Inside each side tower of a cleanroom wafer station, air enters through a wall window and must be led down into an opening in the deck. This part closes one flank of that path, carrying no load but the airflow. Measure from the window's centreline, the wall's outer face and the deck: the deck opening reaches 53 mm sideways, the tower cover stands 52 mm out from the wall, and the tower is 87 mm high inside. The wall has M3 threads at heights of 12, 32, 52 and 72 mm, 50 mm from the centreline in one tower and 45 mm in the other, and the same part must fit both. A moving post comes within 6 mm of the wall in front of these threads. The yearly need is 300.

A light screen that never moves can be one folded sheet. I choose 1 mm stainless 304, laser-cut, bent once, tumbled and passivated; it needs no paint that could shed.

The cheek stands 59 mm from the centreline, outside the deck opening. It is 51.5 mm deep and 86 mm high, which leaves 0.5 mm to the tower cover, the deck and the top, so it never holds the cover off its seat.

A 20 mm flange folds toward the window and lies on the wall. Its four slots are 3.4 mm wide with 5 mm between end centres, so they reach the threads at both 50 and 45 mm. Sheet and a 2.4 mm pan head take 3.4 of the 6 mm in front of the wall. The inside bend radius is 1 mm, one sheet thickness.

The model, in build123d:

```python
"""Duct cheek. The origin is the bend's outer corner at mid-height: 59 from the window's centreline, on the wall's outer face and 43.5 above the deck.
z points up, -x away from the wall and -y toward the window. WALL_Z, TOP_Z and the hole heights count from the machine's underside, with the deck at 101."""

from build123d import *

CLEAR = {2: 2.4, 2.5: 2.9, 3: 3.4, 4: 4.5, 5: 5.5}
BODY_X = 230
PLATE_T = 8
WALL_Z = 101
TOP_Z = 188
GAP_X = 170
CHEEK_HOLE_Y, CHEEK_HOLE_Z = (50, 45), (113, 133, 153, 173)  # y in the right and the left wall
SHEET = 1
CHEEK_Y, CHEEK_FLANGE, CHEEK_GAP = 59, 20, 0.5  # a cheek ends that gap short of the deck and the tower cover
CHEEK_Z, CHEEK_H, CHEEK_L = (WALL_Z + TOP_Z) / 2, TOP_Z - WALL_Z - 2 * CHEEK_GAP, BODY_X - GAP_X - PLATE_T - CHEEK_GAP


def corners(sketch, *points):
    return [sketch.vertices().sort_by_distance((*point, 0))[0] for point in points]


def angle_section(plane, leg_x, leg_y, thick=SHEET):
    """A bent sheet's section: the outer corner at the plane's origin, the legs along -x and -y."""
    with BuildSketch(plane) as section:
        Polygon((0, 0), (-leg_x, 0), (-leg_x, -thick), (-thick, -thick), (-thick, -leg_y), (0, -leg_y), align=None)
        fillet(corners(section, (-thick, -thick)), thick)
        fillet(corners(section, (0, 0)), 2 * thick)
    return section.sketch


mirrored = False

with BuildPart() as part:
    extrude(angle_section(Plane.XY, CHEEK_L, CHEEK_FLANGE), CHEEK_H / 2, both=True)
    with BuildSketch(Plane.YZ):
        with Locations(*[(sum(CHEEK_HOLE_Y) / 2 - CHEEK_Y, z - CHEEK_Z) for z in CHEEK_HOLE_Z]):
            SlotCenterToCenter(CHEEK_HOLE_Y[0] - CHEEK_HOLE_Y[1], CLEAR[3])
    extrude(amount=-SHEET, mode=Mode.SUBTRACT)
    if mirrored:
        mirror(about=Plane.XY, mode=Mode.REPLACE)

result = part.part
```
